Strapped to the back of the hand, this piece carries the claw of a wrist-driven gripper and hinges on a forearm cuff.

Datum: wrist axis; forward is -x, up is z.
- Cuff: ears from y = ±50.5 to ±60; its body begins 11.5 mm behind the axis.
- Hinge bolts enter from outside, heads' undersides at y = ±60.5: shank 9 × 17 mm, then an M8 stud of 5.5 mm; nuts 15.5 × 5 mm. They must be fast in this piece.
- Claw: two rails, x = -88 to -28, 15 mm wide and 9 mm thick. Their undersides fall outward at 30° from y ±12.7, z 45.9. One such bolt through each at x = -74, y ±19.1. Between them a channel hangs to z = 35.5, ±6.2 mm wide there. The claw's hub, in front of the rails, bears on this piece's front face at x = -88; a rod from the cuff pulls the claw back against it at z = 59.
- Wrist up to 66 mm wide, hand 72 mm.
- Wrist moment up to 10 N m, taken by one 25 mm palm strap.
- Skin contact; 20 a year, fitted individually.

The hand pulls this piece down through the palm strap. With the slots at x = -64, full effort means 10 / 0.064 = 156 N from the strap, which runs through the shoulders and the two arms to the hinge. The rod meanwhile pulls the claw against the front face with about 10 / 0.059 = 169 N, which goes the same way. The two act at right angles, so the hinge carries √(156² + 169²) = 230 N, or 115 N an arm.

It is printed in PLA, which allows a new fit for each wearer. The rail seats face up and the layers run along the arms.

The seats slope with the rails and so centre the claw. A trough between them clears the channel by about 0.4 mm and leaves some 4 mm of wall over the hollow for the hand. Each rail bolt has its own thread below a 9.3 mm bore, as a nut there would press on the hand.

The arms stand 81 mm apart. In each bore a 1.5 mm ledge meets the bolt's shoulder, and the nut clamps it from inside. The arms are thinned there, which leaves 74 mm between the nuts for a 66 mm wrist.

The model, in build123d:

```python
"""Hand piece. Origin on the wrist axis, x toward the cuff, z up."""

import math
from build123d import *

SLIDER_HEIGHT = 59  # of the claw's axis, along which the rod pulls
BASE_X = -88  # rear face of the claw base, which stops on the front face of the hand piece
FINGERS = {"top": 0, "near": 120, "far": 240}
PIVOT_HOLE = 9.3
LEAD_IN = 0.5
EYE_R = 10
FREE_FORK = 17
SHANK_LENGTH = FREE_FORK
THREAD_D = 8
THREAD_PITCH = 1.25
THREAD_CORE, THREAD_ROOT, FLANK_PLAY = 6.8, 6.5, 0.05  # of the nut, of the bolt, between them
STRAP_SLOT = (30, 3.2, 0.8)  # length, width, corner radius
SKIN_EDGE = 1.5  # edges that lie on the arm
EAR_OUTSIDE = 59
EAR_SEAT = 1
RAIL_LENGTH = 60
RAIL_R, RAIL_TOP, RAIL_SEAT = 25, 4, -5  # along a lower claw arm, and across it
RAIL_FIRST_HOLE = 14
RAIL_BLEND = 2  # of each rail into the hub
PALM_Z, SEAT_INNER_R, SEAT_OUTER_R, SEAT_EDGE, VAULT_EDGE = 20, 17.5, 35, 2.5, 1
SADDLE_EDGE = RAIL_BLEND + 0.2  # of its front face, clear of the rails' blends
SADDLE_SIDE = [(24, 30.5, 4), (30, 26, 4), (30, PALM_Z, 2.4)]
HAND_ARM_INSIDE, HAND_ARM_OUTSIDE, HAND_ARM_EDGE = 40.5, 50.2, 3
WRIST_PLAY = 0.5  # of each ear under its bolt's head
WRIST_HEAD_Y = EAR_OUTSIDE + EAR_SEAT + WRIST_PLAY
LEDGE_Y, LEDGE_THICK, LEDGE_HOLE = WRIST_HEAD_Y - SHANK_LENGTH, 1.5, 8.1
HUB_INSIDE = LEDGE_Y - LEDGE_THICK
HUB_RAMP, HUB_RAMP_R = (-12, -20), 15  # the arms thin toward the hinge, between these x, which keeps the nuts low toward the skin
HAND_ARM = [(-42.5, 10, 4), (-36, -29, -35), (0, 0, 10.5), (-31, -25, 48.8), (-42.5, 19, 4)]
HAND_ARCH_R, HAND_CROTCH_R = 11, 4
VAULT_Z, VAULT_R, VAULT_WIDTH = 31, 39, 66  # hollow for the back of the hand
TROUGH_DEPTH, TROUGH_R = 12.5, 4  # between the seats
SEAT_POCKET_X, SEAT_POCKET, SEAT_POCKET_DEPTH = 39.5, (35, 10, 3), 12  # under each rail, behind its bolt
SHOULDER = [(20, PALM_Z), (44, PALM_Z), (44, 22), (26.5, 28.5, 9), (26.5, 36), (20, 36)]
SHOULDER_FRONT, SHOULDER_EDGE, SHOULDER_BLEND = [(-43.5, 45), (-48, 32, 15), (-48, 0)], 1.8, 2
PALM_SLOT_X = -64
PALM_SLOT_PATH = [(20, 23.5), (26, 29)]  # from the underside up to the side
MOUNT_DEPTH = 20  # through holes under the rails, from the seat
PILOT_END = SHANK_LENGTH + 0.5  # below a rail bolt's head, which seats before its shoulder can
DRILL_POINT = 118  # the pilot's floor leads the bolt into the thread
WRIST_HOLE = 9.1  # steadies the wrist bolt's shank


def rounded(plane, corners):
    """A face through corners (u, v); a third number is that corner's radius."""
    with BuildSketch(plane) as face:
        Polygon(*[c[:2] for c in corners], align=None)
        for u, v, radius in (c for c in corners if len(c) > 2):
            fillet(face.vertices().sort_by_distance((u, v, 0))[0], radius)
    return face.sketch


def wrapped(plane, circles):
    """A face bounded by arcs (u, v, radius) and their tangents, anticlockwise; a negative radius is hollow."""
    tangents = []
    for (u0, v0, r0), (u1, v1, r1) in zip(circles, circles[1:] + circles[:1]):
        heading = math.atan2(v1 - v0, u1 - u0) + math.asin((r0 - r1) / math.hypot(u1 - u0, v1 - v0))
        out = Vector(math.sin(heading), -math.cos(heading))
        tangents.append((Vector(u0, v0) + out * r0, Vector(u1, v1) + out * r1))
    with BuildSketch(plane) as face:
        with BuildLine():
            for (a, b), (c, _) in zip(tangents, tangents[1:] + tangents[:1]):
                Line(a, b)
                if (c - b).length > 1e-6:
                    TangentArc(b, c, tangent=b - a)
        make_face()
    return face.sketch


def both_sides(half, across):
    """Corners of a symmetric outline from those of one half; across is the coordinate that changes sign."""
    return half + [tuple(-n if k == across else n for k, n in enumerate(c)) for c in reversed(half)]


def rims(part):
    """The outer edges of a part's two outermost faces along y."""
    sides = part.faces().filter_by(Axis.Y).group_by(Axis.Y)
    return [e for face in sides[0] + sides[-1] for e in face.outer_wire().edges()]


def thread_groove(bottom, top, male):
    """The groove of the thread, turn by turn from bottom to top; the bolt's ridge passes +x at whole pitches."""
    corners = []
    for r in (THREAD_ROOT / 2, THREAD_D / 2 + 0.05) if male else (THREAD_CORE / 2 - 0.1, THREAD_D / 2):
        ridge = THREAD_PITCH / 16 + (THREAD_D / 2 - r) * math.tan(math.radians(30))
        corners.append((r, THREAD_PITCH / 2 - ridge if male else ridge + FLANK_PLAY))
    helix = Edge.make_helix(THREAD_PITCH, THREAD_PITCH, THREAD_D / 2)
    turn = Solid.sweep(rounded(Plane.XZ, both_sides(corners, 1)).face(), helix, is_frenet=True)
    return [Pos(0, 0, (k + male / 2) * THREAD_PITCH) * turn for k in range(math.floor(bottom / THREAD_PITCH), math.floor(top / THREAD_PITCH))]


def seat_point(r, t):
    """(y, z) on the hand piece of a point r along a lower claw arm and t across it."""
    a = math.radians(FINGERS["near"])
    return r * math.sin(a) - t * math.cos(a), SLIDER_HEIGHT + r * math.cos(a) + t * math.sin(a)


def rail_faces(x):
    """On the claw base, the line of holes of the near and the far rail, with z out of the rail's top."""
    y, z = seat_point(RAIL_R, RAIL_TOP)
    return [Pos(x, side * y, z - SLIDER_HEIGHT) * Rot(side * (90 - FINGERS["near"]), 0, 0) for side in (-1, 1)]


def rail_bolts():
    """On the hand piece, the places of the two rail bolts."""
    return [Pos(BASE_X, 0, SLIDER_HEIGHT) * face * Rot(0, 0, 90) for face in rail_faces(RAIL_FIRST_HOLE)]


rear = BASE_X + RAIL_LENGTH
with BuildPart() as saddle:
    # two sloping seats, which centre the claw's rails
    section = [(*seat_point(SEAT_INNER_R, RAIL_SEAT - TROUGH_DEPTH), TROUGH_R), (*seat_point(SEAT_INNER_R, RAIL_SEAT), SEAT_EDGE),
               (*seat_point(SEAT_OUTER_R, RAIL_SEAT), SEAT_EDGE), *SADDLE_SIDE]
    extrude(rounded(Plane.YZ.offset(BASE_X), both_sides(section, 0)), amount=RAIL_LENGTH, dir=(1, 0, 0))
    fillet(saddle.edges().group_by(Axis.X)[0], SADDLE_EDGE)
with BuildPart() as shoulder:
    extrude(rounded(Plane.YZ.offset(rear), SHOULDER), amount=RAIL_LENGTH, dir=(-1, 0, 0))
    extrude(rounded(Plane.XY, [(rear, 0), (rear, SHOULDER_FRONT[0][1]), *SHOULDER_FRONT]), amount=SLIDER_HEIGHT, both=True, mode=Mode.INTERSECT)
    fillet([e for e in shoulder.edges() if e.geom_type != GeomType.LINE and e.center().X < SHOULDER_FRONT[0][0] and e.center().Z > PALM_Z + 1], SHOULDER_EDGE)
with BuildPart() as hand:
    # two arms and the arch between them
    extrude(wrapped(Plane.XZ, HAND_ARM), amount=HAND_ARM_OUTSIDE, both=True)
    fillet(rims(hand.part), HAND_ARM_EDGE)
    arch = [(HAND_ARM_INSIDE, -PALM_Z), (HAND_ARM_INSIDE, PALM_Z, HAND_ARCH_R)]
    extrude(rounded(Plane.YZ.offset(rear + HAND_CROTCH_R), both_sides(arch, 0)), amount=RAIL_LENGTH, dir=(-1, 0, 0), mode=Mode.SUBTRACT)
    crotch = [(2 * EYE_R, HUB_INSIDE), (HUB_RAMP[0], HUB_INSIDE, HUB_RAMP_R), (HUB_RAMP[1], HAND_ARM_INSIDE, HUB_RAMP_R), (rear, HAND_ARM_INSIDE, HAND_CROTCH_R)]
    extrude(rounded(Plane.XY, both_sides(crotch, 1)), amount=SLIDER_HEIGHT, both=True, mode=Mode.SUBTRACT)
    fillet([e for face in hand.faces().filter_by(Axis.Y) if abs(abs(face.center().Y) - HUB_INSIDE) < 1e-3 for e in face.edges().filter_by(GeomType.CIRCLE)], SKIN_EDGE)
    add([shoulder.part, shoulder.part.mirror(Plane.XZ)])
    add(saddle.part)
    fillet([e for e in hand.edges(Select.NEW) if e.center().Z > PALM_Z + 0.1 and e.center().X < rear - 0.1], SHOULDER_BLEND)
    with BuildSketch(Plane.YZ):
        with Locations((0, VAULT_Z - VAULT_R)):
            Circle(VAULT_R)
        Rectangle(VAULT_WIDTH, 2 * VAULT_R, mode=Mode.INTERSECT)
    extrude(amount=BASE_X - 1, mode=Mode.SUBTRACT)
    for x in (BASE_X, rear):
        fillet(hand.edges().sort_by_distance((x, 0, VAULT_Z))[0], VAULT_EDGE)
    # pockets in the seats
    with BuildSketch(*[Plane(Pos(BASE_X, 0, SLIDER_HEIGHT) * face).offset(RAIL_SEAT - RAIL_TOP) for face in rail_faces(SEAT_POCKET_X)]):
        RectangleRounded(*SEAT_POCKET)
    extrude(amount=-SEAT_POCKET_DEPTH, mode=Mode.SUBTRACT)
    # strap slots
    for side in (1, -1):
        low, high = (Vector(PALM_SLOT_X, side * y, z) for y, z in PALM_SLOT_PATH)
        with BuildSketch(Plane(low, x_dir=(1, 0, 0), z_dir=high - low)):
            RectangleRounded(*STRAP_SLOT)
        extrude(amount=(high - low).length + 2, both=True, mode=Mode.SUBTRACT)
    # threaded holes for the rail bolts
    mouth, pilot, core = RAIL_TOP - RAIL_SEAT, PIVOT_HOLE / 2, THREAD_CORE / 2
    bore = [(0, 0), (pilot + LEAD_IN, 0), (pilot, -LEAD_IN), (pilot, mouth - PILOT_END),
            (core, mouth - PILOT_END - (pilot - core) / math.tan(math.radians(DRILL_POINT / 2))), (core, -MOUNT_DEPTH), (0, -MOUNT_DEPTH)]
    for head in rail_bolts():
        with Locations(head * Pos(0, 0, -mouth)):
            add(Solid.revolve(rounded(Plane.XZ, bore).face(), 360, Axis.Z), mode=Mode.SUBTRACT)
        for turn in thread_groove(-mouth - MOUNT_DEPTH, THREAD_PITCH - PILOT_END, male=False):
            add(head * turn, mode=Mode.SUBTRACT)
    # wrist holes, each with its ledge
    shank, stud = WRIST_HOLE / 2, LEDGE_HOLE / 2
    bore = [(0, 0), (stud, 0), (stud, LEDGE_Y), (shank, LEDGE_Y), (shank, HAND_ARM_OUTSIDE - LEAD_IN), (shank + 2 * LEAD_IN, HAND_ARM_OUTSIDE + LEAD_IN), (0, HAND_ARM_OUTSIDE + LEAD_IN)]
    add([Rot(turn, 0, 0) * Solid.revolve(rounded(Plane.XY, bore).face(), 360, Axis.Y) for turn in (0, 180)], mode=Mode.SUBTRACT)

result = hand.part
```
